This toothed pulley drives a 16 mm wide T5 belt with 32 teeth from a motor shaft, at up to 15 N m and 2,000 rpm; 3,000 a year. Measured from its front face, the 19 mm shaft enters from behind and stops 6.5 mm short of that face, and a 6 mm wide key stands 2.5 mm proud of it from 8.5 mm back to beyond the rear. A hub 44 mm across closes the front with a 19 mm pilot and four M4 screws at radius 15.5 mm, 45 degrees off the key, and at each end a separate guide disc, 60 mm outside, 42.2 mm inside and 1.5 mm thick, must be held for good; the belt runs 11.5 mm behind the front face, and there is 28 mm of room for the length.

T5 with 32 teeth fixes the outside at 50.1 mm. The length is 23 mm, which puts the belt in the middle and leaves 19 mm between the guides for a 16 mm belt.

The blank is turned from C45 and the grooves are hobbed, 1.95 mm deep. Both ends are turned down to 42 mm, below the groove floors at 46.2 mm, so the hob runs out freely and the guides get a seat. A ring punch then stakes a lip over each guide, which saves screws.

The keyway runs right through, so it can be broached. Only 11.5 mm of the key's straight length bears in it: 15 N m / 9.5 mm = 1,580 N, over 11.5 × 2.5 mm, is 55 MPa. Aluminium would be lighter, but steel takes that pressure and the staking better. The M4 threads are 7 mm deep.

The part in CadQuery (millimetres):

```python
"""Pulley."""

import math
import cadquery as cq

PITCH = {3: 0.5, 4: 0.7, 5: 0.8}
LEAD_IN = 0.5


def ring_of(radius, angles):
    return [(radius * math.cos(math.radians(a)), radius * math.sin(math.radians(a))) for a in angles]


SHAFT_D = 19
KEY = (6, 28, 3.5, 2.8)
PULLEY_L = 23
PULLEY_D = 50.1
TEETH = 32
GROOVE_DEPTH, GROOVE_FLOOR, FLANK_ANGLE = 1.95, 1.5, 25
GUIDE_T = 1.5
GUIDE_SEAT_D = 42
GUIDE_LIP = 0.5
PULLEY_SCREWS, PULLEY_THREAD = ring_of(15.5, (45, 135, 225, 315)), 7


def holes(spots, d, start, end):
    """Holes along Z, from start to end."""
    return cq.Workplane("XY", origin=(0, 0, start)).pushPoints(spots).circle(d / 2).extrude(end - start)


def tapped_holes(spots, d, start, end):
    """Blind threads along Z, drilled three pitches deeper."""
    drilled = end + math.copysign(3 * PITCH[d], end - start)
    return holes(spots, d, start, end).union(holes(spots, d - PITCH[d], start, drilled))


GUIDE_END = GUIDE_LIP + GUIDE_T


def pulley_section(lip):
    """A ring punch stakes a lip out over each guide flange, and leaves a groove beside it."""
    seat = GUIDE_SEAT_D / 2
    rim = [(seat - 2.5 * lip, 0), (seat - 1.5 * lip, GUIDE_LIP), (seat - 0.5 * lip, 0), (seat + lip, 0), (seat + lip, GUIDE_LIP), (seat, GUIDE_LIP)] if lip else [(seat, 0)]
    half = [(SHAFT_D / 2, LEAD_IN), (SHAFT_D / 2 + LEAD_IN, 0), *rim, (seat, GUIDE_END), (PULLEY_D / 2, GUIDE_END)]
    return half + [(r, PULLEY_L - z) for r, z in reversed(half)]


def keyway(bore, key, length):
    """A hub's keyway, toward -Y."""
    depth = bore / 2 + key[3]
    return cq.Workplane("XY").box(key[0], depth, length, centered=(True, False, False)).translate((0, -depth, 0))


lip = 0.6

flank = (GROOVE_DEPTH + 1) * math.tan(math.radians(FLANK_ANGLE))
floor, rim = PULLEY_D / 2 - GROOVE_DEPTH, PULLEY_D / 2 + 1
groove = cq.Sketch().polygon([
    (floor, -GROOVE_FLOOR / 2),
    (rim, -GROOVE_FLOOR / 2 - flank),
    (rim, GROOVE_FLOOR / 2 + flank),
    (floor, GROOVE_FLOOR / 2),
    (floor, -GROOVE_FLOOR / 2),
])
grooves = cq.Workplane("XY").polarArray(0, 0, 360, TEETH).placeSketch(groove).extrude(PULLEY_L)

pulley = (
    cq.Workplane("XZ")
    .polyline(pulley_section(lip))
    .close()
    .revolve(360, (0, 0, 0), (0, 1, 0))
    .cut(grooves)
    .cut(keyway(SHAFT_D, KEY, PULLEY_L))
    .cut(tapped_holes(PULLEY_SCREWS, 4, 0, PULLEY_THREAD))
)

result = pulley
```
